A rotating shaft carries drive along a robot's forearm to a mitre gear at the wrist. Distances are back from the point where the mitre gears' axes cross.

- Mitre gear: bore 30 mm, back face at 55, driven by a low key 8 × 5 × 14.
- Two 30 × 42 × 7 bearings, at 56 to 63 and 137 to 144.
- At the rear, a tail piece 32 mm across with a 27 mm socket 35 deep, its mouth at 985. A bearing on the tail stands at about 1,063.
- From 209 to 1,059 it turns inside a tube of 36 mm bore.
- A second shaft, 17 mm thick, turns inside this part at up to 3,900 rpm. Its bearings are 21 mm outside, at 223 to 227 and 821 to 825, and 24 mm outside at 29 to 35.
- Peak torque 19 N m; up to 2,700 rpm without whirling.
- 300 a year.

Speed, not torque, sizes this shaft. It must fit a 36 mm bore and let a 17 mm shaft turn inside, so I make it 32 mm outside and 20 inside. At 19 N m that has only 3.5 MPa of shear. Taken as hinged over the 923 mm between bearings, it would whirl at about 5,400 rpm alone and 4,400 with the inner shaft's mass, well above 2,700. The inner shaft also shakes the tube at its own 3,900, only 11% below 4,400; but the two front bearings hold that end straight, which lifts the whirling speed by nearly half at best.

It is 990 mm of tempered 42CrMo4 tube, turned and ground at both ends. The front has two 30 mm journals with a 29.9 relief between them, so the first bearing slides over most of the way. The rear is turned to 27.04 mm for a shrink fit in the tail.

The bore is reamed to 21 mm for 200 mm from each end, where the inner shaft's bearings slide, and opens to a press seat for the 24 mm one. Shrinking the tail on closes the rear 34 mm of that bore by about 0.016 mm; left at 21.01 it would end at 20.99, and the rear 21 mm bearing could then stick on its way in. So I open the rear 45 mm to 21.2, which leaves 21.18 with the tail on, and nothing has to be reamed after the shrinking. Under the key seat 1.4 mm of wall remains, the thinnest place.

The model, in OpenSCAD:

```openscad
// Bend tube. z = 0 is its rear end, 1,019 mm back from where the mitre gears' axes cross; z runs forward, to the wrist.

$fn = 96;

LEAD_IN = 0.5;
PRESS = 0.02;
// one ring of a bearing is pressed (k5 or N6), the other slides (H6 or g5)
BEARING_FIT = 0.011;
SLIDE = 0.01;

// DIN 6885 A; the tubes take the low form of part 3
KEY_W = 8;
KEY_H = 5;
KEY_IN_SHAFT = 3.1;
KEY_LENGTH = 14;

PAIR_GAP = 74;  // between the two bearings that locate the bend tube and hold its front end straight
STEADY_DEPTH = 200;
TAIL_RELIEF = [21.2, 45];  // across, deep: the shrunk-on tail closes the bore by 0.016 here, and the rear bearing must still pass

// [diameter, length] of each step, from the rear end
OUTER = [
    [27 + 2 * PRESS, 34],
    [32, 841],
    [30 + BEARING_FIT, 8],
    [29.9, PAIR_GAP - 2],
    [30 + BEARING_FIT, 35]
];
INNER = [
    TAIL_RELIEF,
    [21 + SLIDE, STEADY_DEPTH - TAIL_RELIEF[1]],
    [20, 990 - 2 * STEADY_DEPTH],
    [21 + SLIDE, STEADY_DEPTH - 6],
    [24 - BEARING_FIT, 6]
];
SEATS = [973];
KEYED_D = 30;  // the nominal diameter at the key seats

// The length of the first n steps
function length_of(steps, n) = n == 0 ? 0 : steps[n - 1][1] + length_of(steps, n - 1);

// Whether step k has an outer corner toward step j
function has_lead_in(steps, k, j, s) =
    j < 0 || j >= len(steps) ? true : s * (steps[k][0] - steps[j][0]) > 2 * LEAD_IN;

// [radius, z] along stepped diameters, with a lead-in on outer corners, save where the diameter steps by 1 or less.
function stepped(steps, inside = false) =
    let (s = inside ? -1 : 1)
    [
        for (k = [0 : len(steps) - 1])
            let (
                r = steps[k][0] / 2,
                low = length_of(steps, k),
                high = low + steps[k][1]
            )
            each concat(
                has_lead_in(steps, k, k - 1, s) ? [[r - s * LEAD_IN, low], [r, low + LEAD_IN]] : [[r, low]],
                has_lead_in(steps, k, k + 1, s) ? [[r, high - LEAD_IN], [r - s * LEAD_IN, high]] : [[r, high]]
            )
    ];

function reversed(points) = [for (i = [len(points) - 1 : -1 : 0]) points[i]];

module turn_steps(outer, inner) {
    rotate_extrude()
        polygon(concat(stepped(outer), reversed(stepped(inner, true))));
}

// A round-ended key, or its seat, in a shaft toward +x.
module key_on(d, z) {
    translate([d / 2 - KEY_IN_SHAFT, 0, z])
        rotate([0, 90, 0])
            linear_extrude(KEY_H)
                hull()
                    for (s = [-1, 1])
                        translate([s * (KEY_LENGTH - KEY_W) / 2, 0])
                            circle(d = KEY_W);
}

difference() {
    turn_steps(OUTER, INNER);
    for (z = SEATS)
        key_on(KEYED_D, z);
}
```
